The fine focus of our microscope gears down in steps of 12:44, and each instrument has three of these wheels, so 12,000 are needed a year. Each wheel sits on the shank of a steel pinion and turns with it. The shank is 4.83 mm across and 2.5 mm long, and ends at a shoulder. Its 3 mm bore runs on a 2.96 mm pin or shaft.

Each wheel is driven by a steel pinion of 12 teeth, module 0.5, 20° pressure angle and profile shift +0.3, at a centre distance of 14 mm. That pinion is 3.5 mm wide and starts 0.5 mm before the shoulder's plane. Neighbouring wheels overlap in plan and follow each other at 3 mm steps along the axis, so they must not touch.

The most heavily loaded wheel passes 273 N mm to its shank when a user forces the coarse knob. Otherwise the load is a fingertip's. The gears run in light grease.

The ratio asks for 44 teeth. The driving pinion is shifted by +0.3, so the wheel takes -0.3 and the centre distance stays at 0.5 x (12 + 44) / 2 = 14 mm. That makes the wheel 22.7 mm across the tips.

I make it 2.5 mm wide. At 3 mm steps this leaves 0.5 mm between overlapping wheels, and the 3.5 mm pinion covers the whole tooth width with 0.5 mm to spare on each side.

At the worst load the teeth carry 273 / 11 = 25 N, about 25 / (0.5 x 2.5 x 0.3) = 67 MPa. Brass C360 stands that, turns and hobs easily, and runs well against steel pinions.

The 4.8 mm bore presses onto the shank with 0.03 mm of interference, so no key or screw is needed. The teeth are cut 0.05 mm thin for backlash. The wheel is a plain disc, turned and then hobbed.

The model, in CadQuery:

```python
"""Gear wheel. The shoulder's plane lies at z = 3.5, and the shank runs from it toward +Z."""

from math import acos, cos, degrees, pi, radians, sin, tan
import cadquery as cq

MODULE, BACKLASH, PRESSURE_ANGLE = 0.5, 0.05, 20  # the same for the driving pinion


def polar(r, angle):
    return (r * cos(radians(angle)), r * sin(radians(angle)))


LARGE = 44
SHIFT = 0.3
PINION_W = 3.5
WHEEL_W = 2.5


def teeth(body, count, z0, z1, shift=0):
    """Cuts involute tooth gaps into a blank; one tooth points along X."""
    angle = radians(PRESSURE_ANGLE)
    base, root, tip = MODULE * count / 2 * cos(angle), MODULE * (count / 2 - 1.25 + shift), MODULE * (count / 2 + 1.1 + shift)

    def flank(r, side):
        roll = acos(min(base / r, 1))
        half = (pi / 2 + 2 * shift * tan(angle) - BACKLASH / MODULE) / count + tan(angle) - angle - tan(roll) + roll
        return polar(r, 180 / count + side * (180 / count - degrees(half)))

    low = max(base, root)
    middle = (low + tip) / 2
    gap = cq.Workplane("XY", origin=(0, 0, z0)).moveTo(*flank(low, 1))
    gap = (
        gap.threePointArc(flank(middle, 1), flank(tip, 1))
        .lineTo(*polar(tip + MODULE, 180 / count))
        .lineTo(*flank(tip, -1))
        .threePointArc(flank(middle, -1), flank(low, -1))
    )
    if root < base:
        gap = gap.lineTo(*flank(root, -1)).lineTo(*flank(root, 1))
    cutter = gap.close().extrude(z1 - z0).val()
    gaps = cq.Workplane("XY").polarArray(0, 0, 360, count).eachpoint(lambda loc: cutter.moved(loc))
    return body.cut(gaps)


def blank(count, shift=0):
    return MODULE * (count + 2 + 2 * shift)


wheel = (
    cq.Workplane("XY", origin=(0, 0, PINION_W))
    .circle(blank(LARGE, -SHIFT) / 2)
    .circle(4.8 / 2)
    .extrude(WHEEL_W)
)

result = teeth(wheel, LARGE, PINION_W, PINION_W + WHEEL_W, -SHIFT)
```
